- Turns the free end of a narrow belt that carries the edge of a circuit board along a conveyor rail.
- Datum: the rail's inner face and the axle's axis.
- Bearing: 5 x 16 x 5 mm, from 1 to 6 mm off the face. A screw head of 8.5 mm diameter clamps its inner ring from the open side.
- Belt: flat, 3 mm wide and 1 mm thick, running 0.5 to 3.5 mm off the face. Its outer surface must lie 15.5 mm above the axis, where the board rests.
- Nothing but the belt may touch the board.
- Load: the belt's pretension plus about 20 N of pull; 4 turns a second, indoors.
- The belt must not wander off toward the board's middle.
- 2,400 a year.

The belt's surface sits 15.5 mm above the axis and the belt is 1 mm thick, so the tread is 29 mm across. On one side the rail's face keeps the belt in. On the other a flange of 30.6 mm does; its top stays 0.2 mm below the board.

The roller starts 0.5 mm off the rail, so it does not rub. The bearing presses into a 15.99 mm bore, 0.01 mm under its size, up to a shoulder 6 mm off the face. Beyond that the bore narrows to 13 mm. This leaves 1.5 mm of shoulder on the outer ring and lets the 8.5 mm screw head through to the inner one.

All surfaces are round, so it is turned from aluminium bar in two chuckings.

The part in build123d (millimetres):

```python
"""Idle roller."""

from build123d import *

CUT = Mode.SUBTRACT
TIGHT = 0.01


def outline(corners):
    """A sketch through corners (u, v) or (u, v, radius)."""
    with BuildSketch() as sketch:
        Polygon(*[c[:2] for c in corners], align=None)
        for u, v, radius in (c for c in corners if len(c) == 3):
            fillet(sketch.vertices().sort_by_distance((u, v, 0))[0], radius)
    return sketch.sketch


def turned(start, steps, lead=0.0, mode=Mode.ADD):
    """Revolves steps (diameter, up to z) about z; lead chamfers the two ends, or the two mouths of a bore."""
    corners, z = [], start
    for d, end in steps:
        corners += [(d / 2, z), (d / 2, end)]
        z = end
    if lead:
        (r0, _), (r1, _), flare = corners[0], corners[-1], lead if mode == CUT else -lead
        corners = [(r0 + flare, start), (r0, start + lead), *corners[1:-1], (r1, z - lead), (r1 + flare, z)]
    revolve(Plane.XZ * outline([(0, start), *corners, (0, z)]), Axis.Z, mode=mode)


ROLLER_D = 29
BED_W = 3.6

with BuildPart() as roller:
    turned(0.5, [(ROLLER_D, BED_W), (ROLLER_D + 1.6, 7)])
    turned(0.5, [(16 - TIGHT, 6), (13, 7)], 0.3, CUT)

result = roller.part
```
